- Holds three sprung power contacts on the back of a plug-in drawer and insulates them from it.
- Datum: y rearward from the drawer's back face, x from the middle pole.
- Poles at x -60, 0 and 60. The back is steel sheet, 1.52 ± 0.13 thick; its openings will be cut to suit.
- Contact: a channel 11.4 x 20 from y -12 to 10, with leaves reaching y 67. Ahead of it, a flat tail 15 wide and 1.9 thick runs to y -31, flush with the channel's side at +x and with its middle 2 below the channel's. Both tail edges have a notch, 1.5 deep, whose square face is at y -28.
- The contact arrives with its lead, up to 35 mm2, already welded to the tail, and goes in from the rear of the drawer, lead first. It must be replaceable.
- Each contact must be able to shift slightly to find its bar. Plugging pushes or pulls it with about 25 N.
- A shutter slides past at y 32.5.
- 400 V, up to 100 A, flame-retardant. Needed: 3,000 a year.

Each contact sits in a shrouded pocket, 12.4 x 20.9 mm at its mouth and 11.65 x 20.15 mm at its floor. The channel has only 0.1 to 0.3 mm to each side there, but it can rock, which moves the ends of its leaves over 1 mm to each side for finding the bar. The shrouds end at y 31, just before the shutter.

The pocket's floor takes the push of plugging in. Its window, 11.6 x 15.2 mm, passes the lead, the weld and the tail. Beyond it two pawls spring into the tail's notches and take the pull. They are 12.75 mm long and 1.7 mm thick and bend 0.8 mm: 1.5 x 1.7 x 0.8 / 12.75² = 1.3 % strain, acceptable for an occasional snap. Spread apart, they release the contact.

A 3 mm flange lies on the drawer's back. The middle neck locates the plug, and wings on the outer two snap behind the sheet, with room for its thickest tolerance and burr; no screws are needed.

Pockets, pawls and wings in one piece call for moulding, in flame-retardant glass-filled nylon.

The part in CadQuery (millimetres):

```python
"""Line plug. Three shrouded pockets on a flange that lies on the tray's back at y = 0; each contact can rock in its pocket to find the bar.
The window in a pocket's floor passes the contact's lead, of up to 35 mm2, and its weld; behind it two springy pawls drop into the notches of the contact's tail."""

import math
import cadquery as cq

PANEL_T = 1.52
SNAP_ROOM = 0.25  # behind a snap, for the thickest galvanised sheet and its burr
TRAY_BACK = 310
PLUG_FLANGE = 3
PLUG_NECK = 15
CONTACT_W = 11.4
CONTACT_H = 20
CONTACT_TAIL = 15
LEAF_H = 16
LEAF_Z = (LEAF_H - CONTACT_H) / 2
PAWL_W, PAWL_T, PAWL_BITE, PAWL_RAMP, PAWL_DRAFT, WINDOW_PLAY = 6, 1.7, 0.8, 4, 3, 0.2  # the plugs' pawls, which hold the contacts
TAIL_CATCH = -28
WING_T, WING_GAP, WING_BITE, WING_DRAFT = 1.5, 1.4, 0.6, 0.6  # the plugs' snap wings
PLUG_TUBE = (18, 27)
DROP_PITCH = 60
DUCT_FACE = 346


def wing_slots(tube, pitch, neck, sheet):
    """What is cored through the flange to free the four wings: over their ends, and behind them."""
    return [
        cq.Workplane("XZ", origin=(0, PLUG_FLANGE, 0))
        .rarray(2 * pitch, tube[1] + wide, 2, 2)
        .rect(tube[0] + 1, wide)
        .extrude(PLUG_FLANGE - floor, taper=WING_DRAFT)
        for wide, floor in ((WING_GAP + WING_T + 0.3, -sheet), (WING_GAP, 3 - neck))
    ]


def winged_necks(body, tube, pitch, neck, sheet):
    """Three necks that pass a sheet from y = 0; the outer two have a springy wing on each side, rooted at the neck's end."""
    outer = [(-pitch, 0), (pitch, 0)]
    middle = (
        cq.Workplane("XZ")
        .placeSketch(cq.Sketch().rect(*tube).vertices().fillet(2))
        .extrude(neck, taper=1)
    )
    roots = cq.Workplane("XZ").pushPoints(outer).rect(tube[0], tube[1] + WING_GAP).extrude(sheet)
    wings = (
        cq.Workplane("XZ", origin=(0, -sheet, 0))
        .pushPoints(outer)
        .rect(tube[0], tube[1] + 2 * (WING_GAP + WING_T))
        .extrude(neck - sheet, taper=math.degrees(math.atan2(WING_BITE + 0.1, neck - sheet)))
    )
    body = body.union(middle).union(roots).union(wings)
    for slot in wing_slots(tube, pitch, neck, sheet):
        body = body.cut(slot)
    return body


def pawl_blocks(pitch):
    """Behind each pocket, over the contact's tail: a pair of pawls and the core between them."""
    places = [(k * pitch + (CONTACT_W + WINDOW_PLAY - PAWL_W) / 2, LEAF_Z) for k in (-1, 0, 1)]
    return (
        cq.Workplane("XZ", origin=(0, -PLUG_NECK, 0))
        .pushPoints(places)
        .rect(PAWL_W, CONTACT_TAIL + WINDOW_PLAY + 2 * PAWL_T)
        .extrude(-PLUG_NECK - (TAIL_CATCH + SNAP_ROOM), taper=PAWL_DRAFT)
    )


def along_tail(edge):
    """An outline about a contact's tail, from the (y, distance outward from the tail's edge) of one side."""
    return [(y, LEAF_Z + side * (CONTACT_TAIL / 2 + out)) for side in (1, -1) for y, out in edge[::side]]


pitch = DROP_PITCH

poles, mouth, tip = [(k * pitch, 0) for k in (-1, 0, 1)], DUCT_FACE - TRAY_BACK - 5, TAIL_CATCH + SNAP_ROOM

flange = (
    cq.Workplane("ZX")
    .placeSketch(cq.Sketch().rect(40, 2 * pitch + 28).vertices().fillet(3))
    .extrude(PLUG_FLANGE, taper=1)
)
body = winged_necks(flange, PLUG_TUBE, pitch, PLUG_NECK, PANEL_T + SNAP_ROOM)

tube = cq.Sketch().rect(PLUG_TUBE[1], PLUG_TUBE[0]).vertices().fillet(2)
for x, _ in poles:
    body = body.union(
        cq.Workplane("ZX", origin=(x, PLUG_FLANGE, 0))
        .placeSketch(tube)
        .extrude(mouth - PLUG_FLANGE, taper=1)
    )

pockets = (
    cq.Workplane("XZ", origin=(0, mouth, 0))
    .pushPoints(poles)
    .rect(CONTACT_W + 1, CONTACT_H + 0.9)
    .extrude(mouth + PLUG_NECK - 3, taper=0.5)
)
windows = (
    cq.Workplane("XZ", origin=(0, -PLUG_NECK + 3, 0))
    .pushPoints([(x, LEAF_Z) for x, _ in poles])
    .rect(CONTACT_W + WINDOW_PLAY, CONTACT_TAIL + WINDOW_PLAY)
    .extrude(3)
)
tails = (
    cq.Workplane("YZ")
    .polyline(along_tail([(-PLUG_NECK, WINDOW_PLAY / 2), (tip + PAWL_RAMP, 0), (tip, -PAWL_BITE)]))
    .close()
    .extrude(2 * pitch, both=True)
)

result = body.cut(pockets).cut(windows).union(pawl_blocks(pitch)).cut(tails)
```
